- Closes the opening in a robotic mower's underside through which the battery goes in. A strap inside carries the battery; this piece doesn't.
- Datum: middle of the opening, on the housing's flat underside, z up. The opening is 74 x 152 mm with 3 mm corners.
- Six M4 threaded inserts, 8 deep and flush with the underside, at (±46, 0) and (±27, ±86).
- A soft foam ring, 74 x 152 inside and 82 x 160 outside, lies between the two. It is 3 mm thick when free and must work at 2 mm.
- Two screw heads, 8 mm across, hang at (0, ±68) down to z = 0.5. The strap lies above z = 4.
- The ground is 72 mm below the datum; keep 60 mm of that free.
- Wet grass, hose jets from below, -10 to 55 °C. Removed a few times in its life.
- 10,000 a year.

The cover carries only the foam's push and knocks from below. The ring has about 1,840 mm² of face; at roughly 0.05 MPa that is 92 N, or 15 N per screw. A 2.5 mm plate in glass-filled polypropylene suits this, and it shrugs off water and grass sap.

The plate measures 86 x 164 mm, 2 mm beyond the foam all round. The screws lie outside the foam, so no hole needs its own seal, and the plate grows round ears of 12 mm to reach them. On each ear a pad of 8.6 mm stands 2 mm high and meets the housing. It sets the foam's squeeze, however hard the screw is turned.

A lip 4 mm high enters the opening by 2 mm with about 0.7 mm of play. It finds the place by feel and stiffens the plate. Its inside passes the strap's screw heads by 1.5 mm. Lip and edges are drafted, so the mould needs no slides.

The part in build123d (millimetres):

```python
"""Battery cover. The brief's datum, the middle of the opening on the housing's underside, lies at (63, 0, 72) here; z is up."""

from math import radians, tan
from build123d import *

THIN = 2.5
DRAFT, FINE_DRAFT = 1.5, 0.5
M4_CLEAR = 4.5
REAR_FLOOR = 72
GASKET_W = 4
PACK_X = 63
BAY_L = 74
BAY_MOUTH_W = 152
FOAM_GAP = 2
COVER_SCREWS = [(PACK_X + s * 46, 0) for s in (1, -1)] + [(PACK_X + i * 27, j * 86) for i in (1, -1) for j in (1, -1)]


def slope(angle):
    return tan(radians(angle))


def pin(d, z0, z1, draft=0.0):
    """A round boss or core about Z, d across at z0, that narrows by its draft on the way to z1."""
    way = Plane((0, 0, z0), x_dir=(1, 0, 0), z_dir=(0, 0, 1 if z1 > z0 else -1))
    if not draft:
        return Solid.make_cylinder(d / 2, abs(z1 - z0), way)
    return Solid.make_cone(d / 2, d / 2 - abs(z1 - z0) * slope(draft), abs(z1 - z0), way)


def outline(corners):
    """A face in XY through corners (x, y) or (x, y, radius)."""
    clockwise = sum(a[0] * b[1] - a[1] * b[0] for a, b in zip(corners, [*corners[1:], corners[0]])) < 0
    face = Face(Wire.make_polygon([c[:2] for c in (corners[::-1] if clockwise else corners)]))
    for x, y, r in (c for c in corners if len(c) > 2 and c[2]):
        face = face.fillet_2d(r, [face.vertices().sort_by_distance((x, y, 0))[0]])
    return face


def oblong(length, width, r=0, x=0, y=0):
    return outline([(x + i * length / 2, y + j * width / 2, r) for i, j in ((1, 1), (-1, 1), (-1, -1), (1, -1))])


def prism(face, z0, z1, draft=0.0):
    """The face, laid at z0 and drawn to z1; its sides lean in by the draft."""
    solid = Solid.extrude(Pos(0, 0, z0) * face, (0, 0, z1 - z0))
    sides = [f for f in solid.faces() if abs(f.normal_at().Z) < 0.5]
    return solid.draft(sides, Plane((0, 0, z0), z_dir=(0, 0, z1 - z0)), draft) if draft else solid


top = REAR_FLOOR - FOAM_GAP
with BuildPart() as cover:
    add(prism(oblong(BAY_L + 2 * GASKET_W + 4, BAY_MOUTH_W + 2 * GASKET_W + 4, 8, PACK_X), top, top - THIN, DRAFT))
    with Locations(*COVER_SCREWS):
        add([pin(12, top, top - THIN, DRAFT), pin(8.6, top, REAR_FLOOR)])  # these limit the gasket's squeeze
        add(pin(M4_CLEAR + 0.3, top - THIN, REAR_FLOOR), mode=Mode.SUBTRACT)
    lip = lambda less: oblong(BAY_L - less, BAY_MOUTH_W - less, 3, PACK_X)
    add(prism(lip(1), top, REAR_FLOOR + 2, 5) - prism(lip(5), top, REAR_FLOOR + 2, -FINE_DRAFT))

result = cover.part
```
